A floor-cleaning machine needs a side member for its welded frame, one on each side. Positions are y, rearward from the machine's nose, and z, up from the floor.

- Carry the frame's top plate, underside at z 322, from y 165 to 1,074, and a foot plate, underside at z 214, from y 1,100 to 1,310.
- Hold a 40 mm axle tube at y 1,175, z 100; about 1,700 N comes up through it on each side.
- Take two bosses with 12 mm pilots at y 520, z 290 and 215, and an M8 bolt at y 1,011, z 242.
- The pair carries 4,000 N midway between supports at y 350 and 1,175.
- A gearbox below, at y 770 to 900, rises to z 256.
- Keep at least 50 mm off the floor.
- Wet surroundings. 300 a year.

All the interfaces lie in one upright plane, so one flat plate can carry them: 8 mm S355, laser-cut, with the M8 hole tapped, then powder coated with the welded frame. Cutting lets the depth follow the load and the neighbours.

Over the gearbox the lower edge runs at z 264, which leaves 8 mm above its highest position. That makes the rail 58 mm deep. Half of 4,000 N x 825 / 4 is 412 Nm, and 58 x 8 mm has a modulus of 4,485 mm³: 92 MPa, against 355.

At the two bosses the plate drops to z 195, which leaves 14 mm under the lower hole. Behind y 1,024 it deepens to reach the axle and ends at z 62, with 18 mm of steel under the tube. The top edge steps down at y 1,074 to meet the foot plate. The inner corner of that step is rounded to 10 mm, as the operator's weight hangs behind it. The pilot holes have 0.2 mm of play and the tube's 0.3 mm, for fitting before welding.

CAD program (CadQuery, mm):

```python
"""Rail."""

import math
import cadquery as cq


def corner_arc(a, corner, b, radius):
    """Start, middle and end of the arc that rounds a corner."""
    back, ahead = (a - corner).normalized(), (b - corner).normalized()
    half = back.getAngle(ahead) / 2
    reach = radius / math.tan(half)
    return corner + back * reach, corner + (back + ahead).normalized() * (radius / math.sin(half) - radius), corner + ahead * reach


def outline(plane, points):
    """The closed wire through points (x, y), or (x, y, radius) at a rounded corner; the first is sharp."""
    corners = [cq.Vector(p[0], p[1], 0) for p in points]
    wire = cq.Workplane(plane).moveTo(*points[0][:2])
    for k, p in enumerate(points[1:], 1):
        if len(p) > 2:
            start, middle, end = corner_arc(corners[k - 1], corners[k], corners[(k + 1) % len(points)], p[2])
            wire = wire.lineTo(start.x, start.y).threePointArc((middle.x, middle.y), (end.x, end.y))
        else:
            wire = wire.lineTo(*p)
    return wire.close()


FRAME_TOP = 330
FOOT_Z = 222
PLATE, THICK_PLATE = 6, 8
FRAME_UNDER, FOOT_UNDER = FRAME_TOP - THICK_PLATE, FOOT_Z - THICK_PLATE
RAIL_Z = 264
CROSS_Y = 1068
AXLE_Y = 1175
AXLE_Z = 100
AXLE_TUBE = 40
ARM_PIVOT_Y = 520
ARM_PIVOT_ZS = (290, 215)
BOSS_PILOT = 12
PLATFORM_BOLT = (1011, 242)


def make_rail():
    under = [(165, RAIL_Z, 10), (455, RAIL_Z, 30), (497, 195, 15), (543, 195, 15), (585, RAIL_Z, 30), (950, RAIL_Z, 30), (990, 222, 15), (1024, 222, 15), (1024, 150, 40), (1130, 62, 30), (1210, 62, 30), (1262, 160, 30), (1315, 190, 8)]
    return (
        outline("YZ", [(165, FRAME_UNDER), *under, (1315, FOOT_UNDER), (CROSS_Y + PLATE, FOOT_UNDER, 10), (CROSS_Y + PLATE, FRAME_UNDER)])
        .pushPoints([(AXLE_Y, AXLE_Z)])
        .circle((AXLE_TUBE + 0.3) / 2)
        .pushPoints([(ARM_PIVOT_Y, z) for z in ARM_PIVOT_ZS])
        .circle((BOSS_PILOT + 0.2) / 2)
        .pushPoints([PLATFORM_BOLT])
        .circle(8 / 2)
        .extrude(THICK_PLATE)
    )


result = make_rail()
```
